- Last gear of a micro servo and the shaft that carries the user's horn.
- Heights are from the servo's underside, all on one axis.
- Driven at 6.0 mm centres by a nine-tooth pinion: module 0.3, 25°, profile shift +0.25, usable up to z 20.45. Ratio 31:9.
- Below it another gear ends at z 18.58.
- A bronze bush guides it from z 20.72 to 22.12, bore 5.92 mm. An O-ring seals on it from there to z 22.92.
- A spindle with a hard 2.02 mm head, 3.1 mm long, is to be fixed rigidly in its underside.
- Horn: 25-tooth spline, 5.9 mm, with an M2.5 screw; shaft tip at z 27.25.
- 0.59 N·m at stall, with 59 N sideways at z 26.1.
- The upper end stands in water, and none may pass through the piece.
- 30,000 a year.

The upper end is wet and the teeth carry 127 N (0.59 N·m at 4.65 mm), so the steel must be both stainless and hard: 420, hardened and passivated. Wheel, shaft and spline are one piece, with no joint in the torque path. Metal injection moulding forms both sets of teeth at this volume; the thread is tapped, the spindle's socket reamed and the bearing band ground.

The wheel has 31 teeth and a face of 1.8 mm, which fills the height the pinion offers. A shoulder of 6.6 mm stops 0.12 mm below the bush, so the bush's edge limits end float.

The spline's grooves fade out at z 23.7. Below that the 5.9 mm band is plain for O-ring and bush.

The spindle's socket is 2.0 mm wide and 3.1 mm deep, for a press fit of 0.02 mm on the diameter. Moulding alone doesn't hold that, so the socket is reamed to H7 before the gear is hardened. It and the horn screw's hole are both blind, with almost 0.5 mm of steel between them, so water stops there.

CAD program (FreeCAD, mm):

```python
"""Output gear, built up from its underside at 0, which lies at z 18.6 in the servo. Constants ending in _Z count from the servo's underside."""

import FreeCAD as App
import Part
from FreeCAD import Vector
from math import acos, cos, pi, radians, sin, sqrt, tan


class Gear:
    def __init__(self, module, teeth, shift, d, angle=20, dedendum=1.2, backlash=0.02):
        self.module, self.teeth, self.shift, self.d = module, teeth, shift, d
        self.angle, self.dedendum, self.backlash = angle, dedendum, backlash


MAIN_WHEEL = Gear(0.3, 31, -0.25, 9.7, 25, 1.2, 0.01)
SPLINE = Gear(0.23, 25, 0, 5.9, 30, 1.25)  # 25-tooth servo horn spline
ROOT_FILLET = 0.35  # in modules


def root_d(gear):
    return gear.module * (gear.teeth + 2 * (gear.shift - gear.dedendum))


BREAK = 0.1
OUTPUT_FACE = 1.8
OUTPUT_WHEEL_Z = 18.6
TIP_Z, SHAFT_D, TIP_CHAMFER = 27.25, SPLINE.d, 0.35
SPLINE_Z, RUN_OUT_Z = 24.9, 23.7  # grooves at full depth, and where they fade
SHOULDER_D, SHOULDER_H = 6.6, 0.2
SINK_D, COUNTERBORE_D, COUNTERBORE_H = 4.2, 3.1, 1.2
THREAD_D, THREAD_PITCH, THREAD_H, TAP_DRILL_H = 2.5, 0.45, 3.9, 4.7  # M2.5 horn screw, depths from the tip
SOCKET_D, SOCKET_H = 2.0, 3.1  # blind, so that no water passes from the horn screw's hole
ORIGIN, Z_DIR = Vector(0, 0, 0), Vector(0, 0, 1)


def half_tooth(gear, r):
    """Half the angle that an involute tooth takes up at radius r."""
    pressure, base = radians(gear.angle), gear.module * gear.teeth / 2 * cos(radians(gear.angle))
    thickness = gear.module * (pi / 2 + 2 * gear.shift * tan(pressure)) - gear.backlash
    roll = acos(min(base / r, 1))
    return thickness / (gear.module * gear.teeth) + tan(pressure) - pressure - tan(roll) + roll


def toothed(gear):
    """Spur gear outline with rounded roots and a tooth on +x."""
    tip, root, rounding = gear.d / 2, root_d(gear) / 2, ROOT_FILLET * gear.module
    low = root + rounding
    foot = max(low, gear.module * gear.teeth / 2 * cos(radians(gear.angle)))
    radii = [foot + (tip - foot) * (k / 4) ** 1.5 for k in range(5)]
    pitch, bulge = 2 * pi / gear.teeth, rounding * (1 - sqrt(0.5))

    def point(r, angle):
        return Vector(r * cos(angle), r * sin(angle), 0)

    def flank(r, tooth, side, aside=0):
        return point(r, tooth * pitch + side * (half_tooth(gear, max(r, low)) + aside / r))

    def involute(points):
        curve = Part.BSplineCurve()
        curve.interpolate(points)
        return curve

    curves = []
    for k in range(gear.teeth):
        curves.append(Part.Arc(flank(root, k, -1, rounding), flank(root + bulge, k, -1, bulge), flank(low, k, -1)))
        if foot > low:
            curves.append(Part.LineSegment(flank(low, k, -1), flank(foot, k, -1)))
        curves.append(involute([flank(r, k, -1) for r in radii]))
        curves.append(Part.Arc(flank(tip, k, -1), point(tip, k * pitch), flank(tip, k, 1)))
        curves.append(involute([flank(r, k, 1) for r in reversed(radii)]))
        if foot > low:
            curves.append(Part.LineSegment(flank(foot, k, 1), flank(low, k, 1)))
        curves.append(Part.Arc(flank(low, k, 1), flank(root + bulge, k, 1, bulge), flank(root, k, 1, rounding)))
        curves.append(Part.Arc(flank(root, k, 1, rounding), point(root, (k + 0.5) * pitch), flank(root, k + 1, -1, rounding)))
    return Part.Face(Part.Wire([curve.toShape() for curve in curves]))


def section(*points):
    """Half section in the XZ plane, as (radius, height), to be revolved about z."""
    corners = [Vector(r, 0, z) for r, z in points]
    return Part.Face(Part.makePolygon(corners + corners[:1]))


def output_gear_body():
    top, shoulder = TIP_Z - OUTPUT_WHEEL_Z, OUTPUT_FACE + SHOULDER_H
    wheel = toothed(MAIN_WHEEL).extrude(Vector(0, 0, OUTPUT_FACE))
    shaft = section((0, OUTPUT_FACE), (SHOULDER_D / 2, OUTPUT_FACE), (SHOULDER_D / 2, shoulder), (SHAFT_D / 2, shoulder), (SHAFT_D / 2, top - TIP_CHAMFER),
                    (SHAFT_D / 2 - TIP_CHAMFER, top), (0, top)).revolve(ORIGIN, Z_DIR, 360)
    shaft = shaft.rotated(ORIGIN, Z_DIR, 180)  # puts the seam in a groove
    groove = spline_groove()
    grooves = [groove.rotated(ORIGIN, Z_DIR, (k + 0.5) * 360 / SPLINE.teeth) for k in range(SPLINE.teeth)]
    counterbore = section((0, top), (SINK_D / 2, top), (COUNTERBORE_D / 2, top - (SINK_D - COUNTERBORE_D) / 2),
                          (COUNTERBORE_D / 2, top - COUNTERBORE_H), (0, top - COUNTERBORE_H)).revolve(ORIGIN, Z_DIR, 360)
    socket = section((0, 0), (SOCKET_D / 2 + BREAK, 0), (SOCKET_D / 2, BREAK / tan(radians(20))),
                     (SOCKET_D / 2, SOCKET_H), (0, SOCKET_H)).revolve(ORIGIN, Z_DIR, 360)  # the spindle bottoms in it
    return wheel.fuse(shaft).removeSplitter().cut(grooves).cut(counterbore).cut(socket)


def spline_groove():
    """One groove of the spline, along +x, fading out in an arc."""
    root, out = root_d(SPLINE) / 2, SHAFT_D / 2 + 0.05
    floor, mouth = (r * (pi / SPLINE.teeth - half_tooth(SPLINE, r)) for r in (root, out))
    full, depth = SPLINE_Z - OUTPUT_WHEEL_Z, SHAFT_D / 2 - root
    sweep_r = ((SPLINE_Z - RUN_OUT_Z) ** 2 + depth**2) / (2 * depth)
    corners = [Vector(root, -floor, full), Vector(out, -mouth, full), Vector(out, mouth, full), Vector(root, floor, full)]
    vee = Part.Face(Part.makePolygon(corners + corners[:1]))
    run_out = vee.revolve(Vector(root + sweep_r, 0, full), Vector(0, -1, 0), 45)
    return vee.extrude(Vector(0, 0, TIP_Z - SPLINE_Z)).fuse(run_out)


top, tap_drill = TIP_Z - OUTPUT_WHEEL_Z, THREAD_D - THREAD_PITCH
thread = section((0, top), (THREAD_D / 2, top), (THREAD_D / 2, top - THREAD_H), (tap_drill / 2, top - THREAD_H), (tap_drill / 2, top - TAP_DRILL_H),
                 (0, top - TAP_DRILL_H - tap_drill / 2 * tan(radians(20)))).revolve(ORIGIN, Z_DIR, 360)

result = output_gear_body().cut(thread)
Part.show(result)
```
